- Inner half of a clevis that takes a tractor's lower link on a mounted plough.
- Datum: the toolbar's axis; distances are forward and up.
- Rear edge: welded upright to a clamp plate whose front face is 63.5 mm forward and which reaches 83 mm up and down.
- Cross tube: 42.4 mm, at 436 forward and 10 up, passing through and welded.
- Link pin: 22 mm, at 104 below, in either of two positions, 475 and 429 forward. A 38.1 mm boss is welded round each.
- Pull: up to 3.3 kN forward at the pin.
- Soil, rain, and knocks while hitching.
- Two per plough, 600 a year.

Everything this plate joins lies in one upright plane, so a flat laser-cut plate in 12.7 mm S355 connects it all. The shop then drills the pin holes in line with the clevis's other plate.

The rear edge is 150 mm tall, which gives a long weld on the clamp plate. The pull acts about 107 mm below its middle, so it bends the root by 0.35 kN m, or about 7 MPa. The pin presses on its hole with 3,300/(22 × 12.7) = 12 MPa.

The two pin holes are 22.5 mm, with 23.5 mm of metal between them. The front end drops round them and leaves room for the bosses.

The tube hole is 43.2 mm and sits 0.4 mm low, so the plate hangs on the tube at the right height for welding. A three-cornered window behind it takes out about 0.3 kg.

The model, in CadQuery:

```python
"""Inner hitch plate, drawn flat. The toolbar's axis is at the origin; forward is -x and up is +y."""

import cadquery as cq

THICK = 12.7
BAR = 101.6
LOWER_HOLE = 22.5
LOWER_HOLES = [(-475, -104), (-429, -104)]
CROSS_D = 42.4
CROSS_AT = (-436, 10)
CROSS_PLAY = 0.8
ROOT_Y = -BAR / 2 - THICK
HITCH_OUTLINE = [(ROOT_Y, -72), (ROOT_Y, 78), (-152, 108, 24), (-176, 62, 20), (-392, -4, 10), (-412, 44, 30),
                 (-472, 44, 34), (-476, -40, 10), (-506, -58, 10), (-508, -160, 8), (-470, -160, 20),
                 (-385, -112, 200), (-180, -72, 500)]  # corners: x, y, radius
HITCH_WINDOW = [(-375, -55, 3), (-203, -26, 5), (-203, 14, 5)]
CROSS_HOLE = (CROSS_AT[0], CROSS_AT[1] - CROSS_PLAY / 2)  # the plates hang on the tube for welding


def outline(corners):
    """A plate from corners (x, y), rounded where a radius follows."""
    body = cq.Workplane("XY").polyline([corner[:2] for corner in corners]).close().extrude(THICK)
    for x, y, *radius in corners:
        if radius:
            body = body.edges(cq.selectors.NearestToPointSelector((x, y, THICK / 2))).fillet(radius[0])
    return body


def make_outer_hitch_plate():
    lower_holes = cq.Workplane("XY").pushPoints(LOWER_HOLES).circle(LOWER_HOLE / 2).extrude(THICK)
    return outline(HITCH_OUTLINE).cut(outline(HITCH_WINDOW)).cut(lower_holes)


cross_hole = cq.Workplane("XY").pushPoints([CROSS_HOLE]).circle((CROSS_D + CROSS_PLAY) / 2).extrude(THICK)

result = make_outer_hitch_plate().cut(cross_hole)
```
